Each arm of a six-rotor drone plugs into a fixed fitting in the body, and 480 of these are needed a year. Measure inward from the face where the arm's flange stops. The arm brings a pilot 23.94 mm in diameter and 22 mm long, with a 21.5 x 1.5 O-ring centred at 17 and a 4 mm key pin centred at 7.5 that stands 3.5 mm proud, and a hand-turned ring with an M33 x 1.5 thread. The key points straight up on the three arms of one rotor hand and straight down on the other three. A 19 mm round contact insert sits from 22.6 to 36, and its cable's plugs need a 12 mm way to the inner end. The body's skin closes round the fitting with a 28.2 mm bore from 12 inward, with four M2.5 screws at 27, each 45 degrees from the vertical. Two frame plates, 2 mm thick and 20 mm apart, hold it above and below with M3 x 6 screws at 82 and 104. The rotor lifts with 42 N, 342 mm outside the face. Spray reaches the joint.

The joint carries 42 x 0.342 = 14.4 N m, and the pilot must fit closely, with 0.06 mm of play in a finished bore of 24 mm, so I turn this from 6061-T6 bar with pilot bore, thread and face in one chucking. The outside thread is 10 mm long, and is cut 0.1 mm under size so that the ring still turns by hand after anodising. Behind it a 28 mm seat takes the skin with a 0.1 mm glue line, and then the body drops to a 22 mm shank. A 19 mm bore runs to 74 mm, which leaves room for wire behind the insert, and 12 mm from there on. The weakest section is the 22 mm shank over the 19 mm bore: 17.5 N m at its inner end gives 38 MPa. Flats milled 20 mm apart fit the frame plates. The wall there is 4 mm, exactly what an M3 x 6 screw uses after a 2 mm plate, so no tip reaches the wires. The keyway is 4.1 mm wide with a flared mouth, so the key finds it by feel. The O-ring lies 7.5 mm deep while the key is turned to find its way, so it rubs over the edges of the 10 mm keyway, and sharp ones would nick it and let spray in to the contacts. I round them by 0.3 mm along the bore, before anodising. The flare's own edges lie in the lead-in, which is at least 24.3 mm wide there and hardly squeezes an O-ring 24.5 mm across, so they are only deburred. The overall length is 110 mm, and the part is anodised against spray.

The model, in FreeCAD:

```python
"""Arm socket. z = 0 is the face where the arm's flange stops, and z points outward, so depths in the brief are negative here; x points through the keyway, square to the flats."""

import math
import FreeCAD as App
import Part
from FreeCAD import Vector

JOINT_R = 223  # from the aircraft's middle to the face where the arm's flange stops; SOCKET_SCREWS count from that middle too
THREAD_D = 33
THREAD_L = 10
PILOT_D = 24
PILOT_L = 22
LEAD_IN = 0.5
SOCKET_L, SOCKET_SEAT_L, SOCKET_CONE_L, SOCKET_SEAT_D, SHANK_D = 110, 35, 3, 28, 22
FLATS, FLATS_L, SOCKET_SCREWS = 20, 33, (119, 141)
CONTACT_BORE, CONTACT_BORE_L, WIRE_BORE = 19, 74, 12  # the wire bore passes an XT30 plug
KEYWAY_W, KEYWAY_L, KEYWAY_FLARE = 4.1, 10, 1
KEYWAY_ROUND = 0.3  # along the bore, where the O-ring rubs over the keyway; before anodising
PIN_ANGLES = (45, 135, 225, 315)
STUB_PIN_Z = -27
CONTACT_GAP = 0.6


def turned(*profile):
    """A solid of revolution about z from corners (diameter, z)."""
    points = [Vector(d / 2, 0, z) for d, z in profile]
    face = Part.Face(Part.makePolygon(points + points[:1]))
    return face.revolve(Vector(0, 0, 0), Vector(0, 0, 1), 360)


def drill_point(d):
    return d / 2 / math.tan(math.radians(59))


def radial(angle):
    """The direction outward from z at an angle."""
    return Vector(math.cos(math.radians(angle)), math.sin(math.radians(angle)), 0)


def is_keyway_edge(edge):
    """Whether the keyway leaves the pilot bore along this edge."""
    p = edge.valueAt((edge.FirstParameter + edge.LastParameter) / 2)
    return p.x > 0 and abs(p.y) < KEYWAY_W and p.z > -KEYWAY_L - 1 and abs(math.hypot(p.x, p.y) - PILOT_D / 2) < 0.01


floor = -PILOT_L - CONTACT_GAP
body = turned((WIRE_BORE, -SOCKET_L + 1), (WIRE_BORE + 2, -SOCKET_L), (SHANK_D - 2 * LEAD_IN, -SOCKET_L), (SHANK_D, -SOCKET_L + LEAD_IN),
              (SHANK_D, -SOCKET_SEAT_L - SOCKET_CONE_L), (SOCKET_SEAT_D, -SOCKET_SEAT_L), (SOCKET_SEAT_D, -THREAD_L), (THREAD_D - 2, -THREAD_L),
              (THREAD_D, -THREAD_L + 1), (THREAD_D, -1), (THREAD_D - 2, 0), (PILOT_D, 0),
              (PILOT_D, floor), (CONTACT_BORE, floor), (CONTACT_BORE, -CONTACT_BORE_L), (WIRE_BORE, -CONTACT_BORE_L - drill_point(CONTACT_BORE - WIRE_BORE)))
socket = body.rotated(Vector(0, 0, 0), Vector(0, 0, 1), 180)  # the seam of the model's round faces lies opposite the keyway, clear of its rounded edges

for x in (FLATS / 2, -FLATS / 2 - SHANK_D):
    socket = socket.cut(Part.makeBox(SHANK_D, SHANK_D, FLATS_L, Vector(x, -SHANK_D / 2, -SOCKET_L)))
for r in SOCKET_SCREWS:
    socket = socket.cut(Part.makeCylinder(3 / 2, SHANK_D, Vector(-SHANK_D / 2, 0, r - JOINT_R), Vector(1, 0, 0)))
for a in PIN_ANGLES:
    socket = socket.cut(Part.makeCylinder(2.5 / 2, SOCKET_SEAT_D, Vector(0, 0, STUB_PIN_Z), radial(a)))

half = KEYWAY_W / 2
left, right = Vector(0, -half, -KEYWAY_L + half), Vector(0, half, -KEYWAY_L + half)
keyway = Part.Wire([
    Part.Arc(left, Vector(0, 0, -KEYWAY_L), right).toShape(),
    Part.makeLine(right, Vector(0, half, KEYWAY_L)),
    Part.makeLine(Vector(0, half, KEYWAY_L), Vector(0, -half, KEYWAY_L)),
    Part.makeLine(Vector(0, -half, KEYWAY_L), left),
])
socket = socket.cut(Part.Face(keyway).extrude(Vector(THREAD_D, 0, 0)))
socket = socket.makeFillet(KEYWAY_ROUND, [e for e in socket.Edges if is_keyway_edge(e)])

tip = KEYWAY_FLARE + KEYWAY_W / 2
# the keyway's flared mouth
flare = Part.makePolygon([Vector(0, 0, -tip), Vector(0, 2 * tip, tip), Vector(0, -2 * tip, tip), Vector(0, 0, -tip)])
socket = socket.cut(Part.Face(flare).extrude(Vector(THREAD_D, 0, 0)))
# The bore's lead-in, from PILOT_D at a depth of 3 * LEAD_IN to 2 * LEAD_IN more at the face
socket = socket.cut(turned((0, -6 * LEAD_IN), (PILOT_D - 2 * LEAD_IN, -6 * LEAD_IN), (PILOT_D + 4 * LEAD_IN, 3 * LEAD_IN), (0, 3 * LEAD_IN)))

result = socket
Part.show(result)
```
